Two 7 mm leads pass through the hollow roll joint of a robot's forearm, side by side in a 19 mm circle. Round them turns the reducer's input shaft, at up to 2,800 rpm. Your part keeps them apart. It is fixed to the slow output shaft and turns with the forearm.

Measure backwards from the output shaft's inner wall. That wall has four M3 threads on a 36 mm circle and a 27 mm bore, 15 mm deep. From there on the bore is 30 mm, most of it in the fast shaft. At 149 to 153 mm it holds a sealed ball bearing with a 25 mm bore, which is to carry your part's free end and keep grease from the belt behind it. The leads twist ±180° and come out past the bearing, so no edge may cut them. 300 a year.

The leads rub on this part as they twist, so it is turned from acetal tube, which slides well and cannot chafe them like steel.

The bore is 21 mm, 2 mm more than the pair of leads. Outside, 26.9 mm fits the output shaft's bore and centres the front end. Behind that the sleeve narrows to 26.5 mm, which leaves 1.75 mm all round inside the fast shaft.

The last step is 24.85 mm, which leaves 0.15 mm of play in the bearing while cold. It begins 2 mm before the bearing, so its shoulder stays off the ring when the sleeve grows with heat. The end stands 5 mm past the bearing at 158 mm, and the leads leave clear of the turning parts.

A sliding fit of 24.98 mm doesn't survive warmth. On 25 mm, acetal grows about 0.0025 mm a kelvin more than the steel ring, so 0.02 mm of play is gone after 8 K; at 40 K such a step is 0.08 mm too big, grips the ring and pushes it along. The 24.85 mm step still has 0.05 mm of play at 40 K. A groove 23.4 mm across and 1.4 mm wide, centred at 151 mm, holds an O-ring 23 x 1, which the bearing squeezes by a fifth. The O-ring takes up the play, and keeps grease out of the gap and the ring from spinning on the sleeve.

A flange 44 mm across and 3 thick takes the four M3 screws. All turned edges are chamfered, but those of the groove are only deburred.

The part in build123d (millimetres):

```python
"""Cable sleeve. It lies along Y: the output shaft's inner wall is at y = -205, and backwards is +Y."""

import math
from typing import NamedTuple
from build123d import *

STOCK = 3  # on cast faces that are machined
PITCH = {3: 0.5, 4: 0.7, 5: 0.8, 6: 1, 8: 1.25, 10: 1.5, 12: 1.5, 16: 2}  # ISO 261 coarse; M12 x 1.5 for plugs and glands
TAP_DRILL = {3: 2.5, 4: 3.3, 5: 4.2, 6: 5, 8: 6.8, 10: 8.5, 12: 10.5, 16: 14}
CLEAR = {3: 3.4, 4: 4.5, 5: 5.5, 6: 6.6, 8: 9, 10: 11, 16: 18}  # ISO 273 medium
DRILL_POINT = 140
SLEEVE_PLAY = 0.15  # in the bearing while cold; acetal takes up 0.1 of it at 40 K


def polar(radius, angle, about=(0, 0)):
    return (about[0] + radius * math.cos(math.radians(angle)), about[1] + radius * math.sin(math.radians(angle)))


def circle_of(count, diameter, start=0, about=(0, 0)):
    return [polar(diameter / 2, start + 360 * k / count, about) for k in range(count)]


def way(side):
    """The unit vector of a side, such as "-X"."""
    return Vector(*((side[-1] == axis) * (-1 if side[0] == "-" else 1) for axis in "XYZ"))


def plane(axis, level):
    """The sketch plane square to an axis; its coordinates are the two other axes, in the order x, y, z."""
    return {"X": Plane.YZ.offset(level), "Y": Plane.XZ.offset(-level), "Z": Plane.XY.offset(level)}[axis[-1]]


def spot(side, level, at=(0, 0)):
    """A place on that plane, with its z toward the side."""
    return Location(Plane(plane(side, level).from_local_coords(at), x_dir=plane(side, 0).x_dir, z_dir=way(side)))


def panel(u0, u1, v0, v1, radius=0):
    """A rectangle between four limits with round corners; half its height as the radius makes it an oblong."""
    with BuildSketch(mode=Mode.PRIVATE) as sketch:
        with Locations(((u0 + u1) / 2, (v0 + v1) / 2)):
            if 2 * radius == v1 - v0:
                SlotOverall(u1 - u0, v1 - v0)
            elif radius:
                RectangleRounded(u1 - u0, v1 - v0, radius)
            else:
                Rectangle(u1 - u0, v1 - v0)
    return sketch.sketch


def outline(points, radius=0):
    """A polygon with round corners; a third number gives a corner a radius of its own."""
    flat = [tuple(p[:2]) for p in points]
    left = sum(a[0] * b[1] - a[1] * b[0] for a, b in zip(flat, flat[1:] + flat[:1])) > 0
    with BuildSketch(mode=Mode.PRIVATE) as sketch:
        Polygon(*(flat if left else flat[::-1]), align=None)
        for p in points:
            if r := p[2] if len(p) > 2 else radius:
                fillet(sketch.vertices().sort_by_distance((p[0], p[1], 0))[0], r)
    return sketch.sketch


def pad(axis, sketch, start, end, draft=0, edge=0, mode=Mode.ADD):
    """Extrudes a sketch along an axis from start to end, with draft, and rounds its far edge."""
    along = way(axis) * (1 if end > start else -1)
    face = (plane(axis, start) * sketch).face()
    with BuildPart(mode=Mode.PRIVATE) as feature:
        extrude(face if face.normal_at().dot(along) > 0 else -face, abs(end - start), taper=draft)
        if edge:
            fillet(feature.faces().sort_by(Axis((0, 0, 0), along))[-1].edges(), edge)
    add(feature.part, mode=mode)


def turned(axis, profile, at=(0, 0), mode=Mode.ADD):
    """Revolves a profile of (radius, level) points about an axis through at."""
    place = spot("+" + axis, 0, at)
    revolve(place * (Plane.XZ * outline(profile)), Axis(place.position, way(axis)), mode=mode)


def ring(axis, outer, inner, start, end, at=(0, 0), mode=Mode.ADD):
    turned(axis, [(inner / 2, start), (outer / 2, start), (outer / 2, end), (inner / 2, end)], at, mode)


class Facing(NamedTuple):
    """A plane cut over limits (u0, u1, v0, v1), by a cutter that comes from the side named."""
    name: str
    side: str
    level: float
    limits: tuple
    stock: float = STOCK


class Spigot(NamedTuple):
    """A face of diameter outer at level, milled round a spigot of diameter d that ends at top."""
    name: str
    side: str
    d: float
    outer: float
    top: float
    level: float
    lead: float = 0.8


class BackFace(NamedTuple):
    """The far side of a flange, cut down to diameter d by a disc cutter."""
    name: str
    side: str
    d: float
    outer: float
    level: float


class LeadIn(NamedTuple):
    """A cone of 30 degrees, so wide at the mouth of a bore of diameter d, through which an O-ring enters."""
    name: str
    side: str
    d: float
    level: float
    wide: float = 1.5


class Mark(NamedTuple):
    """A V groove of 90 degrees from start to end; an axis is at zero when two of them lie in line."""
    name: str
    side: str
    level: float
    start: tuple
    end: tuple
    depth: float = 1


class Holes(NamedTuple):
    """kind: "drill" or "flat" (a counterbore) of diameter d, "ream" to H7, "tap" with thread Md. Blind taps and reamed holes are drilled deeper. frame: slants them."""
    name: str
    side: str
    places: list
    d: float
    top: float
    depth: float
    kind: str = "drill"
    through: bool = False
    frame: Location = Location()

    @property
    def drill(self):
        return {"tap": TAP_DRILL.get(self.d), "ream": round(self.d - 0.2, 1)}.get(self.kind, self.d)

    @property
    def drilled(self):
        pitch = PITCH.get(self.d, 0)
        return self.depth + {"tap": 2 * pitch, "ream": 1, "drill": 0.5 * self.through}.get(self.kind, 0)


def cut_of(f):
    """What a feature takes away, at each of its places."""
    out, places = way(f.side).dot(Vector(1, 1, 1)), [Location()]
    with BuildPart(mode=Mode.PRIVATE) as cutter:
        if isinstance(f, Facing):
            pad(f.side[1], panel(*f.limits), f.level, f.level + out * (f.stock + 1))
        elif isinstance(f, BackFace):
            ring(f.side[1], f.outer + 2, f.d, f.level, f.level - out * 8)
        elif isinstance(f, Spigot):
            r, far = f.d / 2, f.outer / 2 + 2
            turned(f.side[1], [(r, f.level), (far, f.level), (far, f.top + out), (r - f.lead - 1, f.top + out), (r, f.top - out * f.lead)])
        elif isinstance(f, LeadIn):
            deep = f.level - out * (f.wide + 1) / math.tan(math.radians(30))
            turned(f.side[1], [(0, f.level + out), (f.d / 2 + f.wide, f.level + out), (f.d / 2 + f.wide, f.level), (f.d / 2 - 1, deep), (0, deep)])
        elif isinstance(f, Mark):
            start, end = (spot(f.side, f.level + out, at).position for at in (f.start, f.end))
            with BuildSketch(Plane((start + end) / 2, x_dir=end - start, z_dir=-way(f.side))):
                SlotCenterToCenter((end - start).length, 2 * (f.depth + 1))
            extrude(amount=f.depth + 0.96, taper=45)
        else:
            places = [(f.frame if isinstance(f, Holes) else Location()) * spot(f.side, f.top, at) for at in f.places]
            if isinstance(f, Holes):
                r, core = f.d / 2, f.drill / 2
                point = 0 if f.kind == "flat" else core / math.tan(math.radians(DRILL_POINT / 2))
                deeper = [(core, -f.depth), (core, -f.drilled)] if f.kind in ("tap", "ream") else []
                turned("Z", [(0, 0.5), (r, 0.5), (r, -f.depth if deeper else -f.drilled), *deeper, (0, -f.drilled - point)])
            elif isinstance(f.size, tuple):
                w, h, r = f.size
                pad("Z", panel(-w / 2, w / 2, -h / 2, h / 2, r), 0.5, -abs(f.top - f.floor))
            else:
                r, deep = f.size / 2, abs(f.top - f.floor)
                mouth = [(r + f.lead, 0.5), (r + f.lead, 0), (r, -f.lead)] if f.lead else [(r, 0.5)]
                turned("Z", [(0, 0.5), *mouth, (r, -deep), (0, -deep)])
    return [place * cutter.part for place in places]


def machine(features):
    """Cuts faces, seats, marks and holes into the piece that is being built."""
    if features:
        add([cut for f in features for cut in cut_of(f)], mode=Mode.SUBTRACT)


class Round(NamedTuple):
    """A turned piece. outside, inside: (diameter, from, to) with rising levels, diameter 0 where it is solid; grooves likewise. Edges are chamfered; nose: (level, rise, length) of the cone that leads a seal's lip on."""
    axis: str
    outside: list
    inside: list = ()
    grooves: list = ()
    edge: float = 0.5
    nose: tuple = (None, 0, 0)

    def contour(self, steps, out):
        """(radius, level) along the outside (out = 1) or the bore (out = -1)."""
        points = []
        for k, (d, start, end) in enumerate(steps):
            for level, other, inward in ((start, k - 1, 1), (end, k + 1, -1)):
                rise = out * (d - steps[other][0]) / 2 if 0 <= other < len(steps) else math.inf
                c = (rise if rise < 0.4 else min(self.edge, rise / 2)) if rise > 0 and d else 0  # a slight step is a lead-in cone
                c, along = self.nose[1:] if c and out > 0 and level == self.nose[0] else (c, 1 if rise < 0.4 else c)
                points += [(round(d / 2 - out * c, 4), level), (d / 2, level + inward * along)][::inward] if c else [(round(d / 2, 4), level)]
        return list(dict.fromkeys(points))

    def build(self):
        bore = self.inside or [(0, self.outside[0][1], self.outside[-1][2])]
        turned(self.axis, self.contour(self.outside, 1) + self.contour(bore, -1)[::-1])
        for d, start, end in self.grooves:
            ring(self.axis, d + 12, d, start, end, mode=Mode.SUBTRACT)


J4_BEARING = (55, 120, 15)
J4_BEARING_SEAT = -180
J4_BEARING_FACE = J4_BEARING_SEAT - J4_BEARING[2]
J4_BELT_Y = -51
SHAFT_WALL = J4_BEARING_FACE - 10
SHAFT_END_FACE = J4_BEARING_FACE + 5
SLEEVE_D = 27
SLEEVE_SCREWS = circle_of(4, 36)
SLEEVE_BEARING = (25, 32, 4)  # 6705 in the end of the input shaft: it carries the sleeve, and its seals keep the reducer's grease from the belt
SLEEVE_BEARING_SEAT = J4_BELT_Y - SLEEVE_BEARING[2] - 1
SLEEVE_GROOVE = (23.4, SLEEVE_BEARING_SEAT + 1.3, SLEEVE_BEARING_SEAT + 2.7)  # for an O-ring 23 x 1, under the middle of the bearing
SLEEVE = Round("Y", [(44, SHAFT_WALL - 3, SHAFT_WALL), (SLEEVE_D - 0.1, SHAFT_WALL, SHAFT_END_FACE), (SLEEVE_D - 0.5, SHAFT_END_FACE, SLEEVE_BEARING_SEAT - 2),
                     (SLEEVE_BEARING[0] - SLEEVE_PLAY, SLEEVE_BEARING_SEAT - 2, J4_BELT_Y + 4)], [(21, SHAFT_WALL - 3, J4_BELT_Y + 4)], [SLEEVE_GROOVE])
SLEEVE_CUTS = [Holes("screws", "-Y", SLEEVE_SCREWS, CLEAR[3], SHAFT_WALL - 3, 3, through=True)]
blank = SLEEVE
features = SLEEVE_CUTS

with BuildPart() as part:
    blank.build()
    machine(features)

result = part.part
```
